- Last resort when a robot's controller fails: the peg stands out of a swinging link and runs against a stop on the next link.
- Datum: the machined face of the link, ductile iron, solid for 72 mm behind it.
- A soft sleeve, bore 39, Ø56 and 36 mm long, goes round the peg and must not slip off. It may begin 10 mm out from the face.
- The stops reach from about 15 mm out to beyond the sleeve's end.
- Worst steady push, from the drive's peak torque and the arm's weight together: 87 kN, centred 31 mm out, from either side.
- A crash may bend the peg. It must then come out on site, from the front only.
- Two in each arm, 600 a year.

The peg is a cantilever hit from either side, so it is round, and turned from 42CrMo4. At Ø40, 87 kN × 31 mm gives 430 MPa at the link's face, which this steel bears when quenched and tempered.

The iron round it is the weaker side. With 60 mm of the peg pressed in, the pressure at the mouth of the hole is about 260 MPa; a shorter seat would raise it. The seat is ground 0.06 over its hole, so it needs no screw, and a chamfer leads it in.

It stands out 48 mm. The sleeve is stretched over it and fills the last part, up to a lip of Ø42 × 2, which keeps it from working off.

A bent peg can't be pushed out from behind, so its free end has an M20 thread, 25 mm deep, for a puller. That hole ends 12 mm outside the link's face, where the bending is greatest.

The thread's size follows from the fit. The 0.06 presses on the seat with about 100 MPa, so at a friction of 0.12 the peg takes some 90 kN to draw, and a bent one more. An M12 screw would bear only 49 kN in class 8.8 and 82 kN in 12.9; M20 bears 200 kN with a 10.9 screw.

CAD program (CadQuery, mm):

```python
"""Stop peg: z = 0 is its pressed-in end, the link's face lies at z = 60, and the free end points up."""

import cadquery as cq

PITCH = 2.5
TAP_DRILL = 17.5
POINT = 0.18

# stop peg of J2 and J3
PEG_D, PEG_TIGHT = 40, 0.06
PEG_SOCKET, PEG_HIGH = 60, 48
PEG_LIP_D, PEG_LIP = 42, 2
PEG_CHAMFER = 1

PEG_R, PEG_END = (PEG_D + PEG_TIGHT) / 2, PEG_SOCKET + PEG_HIGH

THREAD, THREAD_LENGTH = 20, 25
DRILL_DEPTH = THREAD_LENGTH + 3 * PITCH

shank = (
    cq.Workplane("XY")
    .circle(PEG_R)
    .extrude(PEG_END - PEG_LIP)
    .faces("<Z")
    .edges()
    .chamfer(PEG_CHAMFER)
)

lip = (
    cq.Workplane("XY", origin=(0, 0, PEG_END - PEG_LIP))
    .circle(PEG_LIP_D / 2)
    .extrude(PEG_LIP)
    .faces(">Z")
    .edges()
    .chamfer(PEG_CHAMFER)
)

# to draw a bent peg, against 90 kN and more
puller_hole = (
    cq.Workplane("XZ", origin=(0, 0, PEG_END))
    .polyline([
        (0, 0),
        (THREAD / 2, 0),
        (THREAD / 2, -THREAD_LENGTH),
        (TAP_DRILL / 2, -THREAD_LENGTH),
        (TAP_DRILL / 2, -DRILL_DEPTH),
        (0, -DRILL_DEPTH - POINT * TAP_DRILL),
    ])
    .close()
    .revolve(360, (0, 0, 0), (0, 1, 0))
)

result = shank.union(lip).cut(puller_hole)
```
